To end a water cannon's tilt at both limits, this part turns with the tilt shaft and meets a fixed 10 mm stop screw that points at the axis and ends 54 mm from it. The shaft is 90 mm across, with an 8 mm key that stands 2.5 mm proud; seen from the bearing's side, the screw's axis is 30 degrees clockwise of the key at one limit and 96 degrees at the other, and two inductive switches with 1.5 mm range, their faces 60 mm from the axis and 12 degrees either side of the screw, must each sense the part shortly before a stop. It is clamped in the bearings' stack in a 7.5 mm space between worm wheel and shim, takes 107 N m at a stop, may get wet, and is made 100 times a year.

One ring can serve as stop and as switch target, if its rim has a window for the screw. The screw's centre travels 66 degrees, and each end of the window is set back 5 mm, half the screw, with a flat that it meets squarely. The window's floor is at 53 mm radius, 1 mm clear of the screw's tip.

Elsewhere the rim stands at 59 mm, 1 mm from the switches and within their range. Over the window the gap is 7 mm, so they release. Each switch is covered for about the last 7 degrees before its stop.

At 107 N m the rim pushes on the screw with about 1.9 kN. With 0.3 mm of play in the bore, the key presses on the ring with 107 / 0.045 / (7.5 × 2.35) = 135 MPa, which 304 bears. I cut the ring by laser from thicker plate and grind both faces parallel, since any error would tilt the clamped bearings.

The model, in build123d:

```python
"""Tilt limit ring."""

from math import cos, radians, sin, tan
from build123d import *

KEYWAYS = {8: (3.5, 2.8), 12: (5, 3.3), 14: (5.5, 3.8)}  # a key's width: depth in the shaft and in the hub; 12 and 14 are to DIN 6885, 8 is for a key 6 high, where the standard's is 7
TILT_ANGLE = 87
TILT_STOPS = (26, 92)
SWIVEL_KEY = (8, 6, 28)
WORM_WHEEL_BORE = 90.1
LIMIT_R = 59
LIMIT_ROOT = 53
LIMIT_T = 7.5
STOP_ANGLE = -35
STOP_D = 10
CUT = Mode.SUBTRACT


def polar(r, angle, centre=(0, 0)):
    return centre[0] + r * cos(radians(angle)), centre[1] + r * sin(radians(angle))


def outline(*corners):
    """A face through corners (x, y) or (x, y, r); r rounds the corner, -r chamfers it."""
    edges, ends = [], []
    for k, corner in enumerate(corners):
        here, r = Vector(corner[:2]), corner[2] if len(corner) > 2 else 0
        back, on = ((Vector(corners[j % len(corners)][:2]) - here).normalized() for j in (k - 1, k + 1))
        half = radians(back.get_angle(on)) / 2
        leg = r / tan(half) if r > 0 else -r
        ends.append((here + back * leg, here + on * leg))
        if r > 0:
            edges.append(Edge.make_three_point_arc(ends[-1][0], here + (back + on).normalized() * (r / sin(half) - r), ends[-1][1]))
        elif r < 0:
            edges.append(Edge.make_line(*ends[-1]))
    edges += [Edge.make_line(a[1], b[0]) for a, b in zip(ends, ends[1:] + ends[:1]) if (a[1] - b[0]).length > 1e-6]
    face = Face(Wire(edges))
    return face if face.normal_at().Z > 0 else -face


def holes(d, places):
    """Round holes in the sketch that is being drawn."""
    with Locations(*places):
        Circle(d / 2, mode=CUT)


stock = 0
stops = TILT_STOPS
drawn = TILT_ANGLE
stock = stock

low, high = (STOP_ANGLE + stop - drawn for stop in stops)
with BuildPart() as ring:
    with BuildSketch(Plane.XY.offset(-stock)):
        Circle(LIMIT_R)
        add(outline((0, 0), *[polar(2 * LIMIT_R, low + (high - low) * k / 4) for k in range(5)]), mode=CUT)
        for end in (low, high):
            with PolarLocations(LIMIT_R, 1, end):
                Rectangle(2 * STOP_D, STOP_D, mode=CUT)
        Circle(LIMIT_ROOT)
        holes(WORM_WHEEL_BORE + 0.2, [(0, 0)])
        with Locations((WORM_WHEEL_BORE / 2, 0)):
            Rectangle(2 * KEYWAYS[SWIVEL_KEY[0]][1], SWIVEL_KEY[0] + 0.2, mode=CUT)
    extrude(amount=LIMIT_T + 2 * stock)

result = ring.part
```
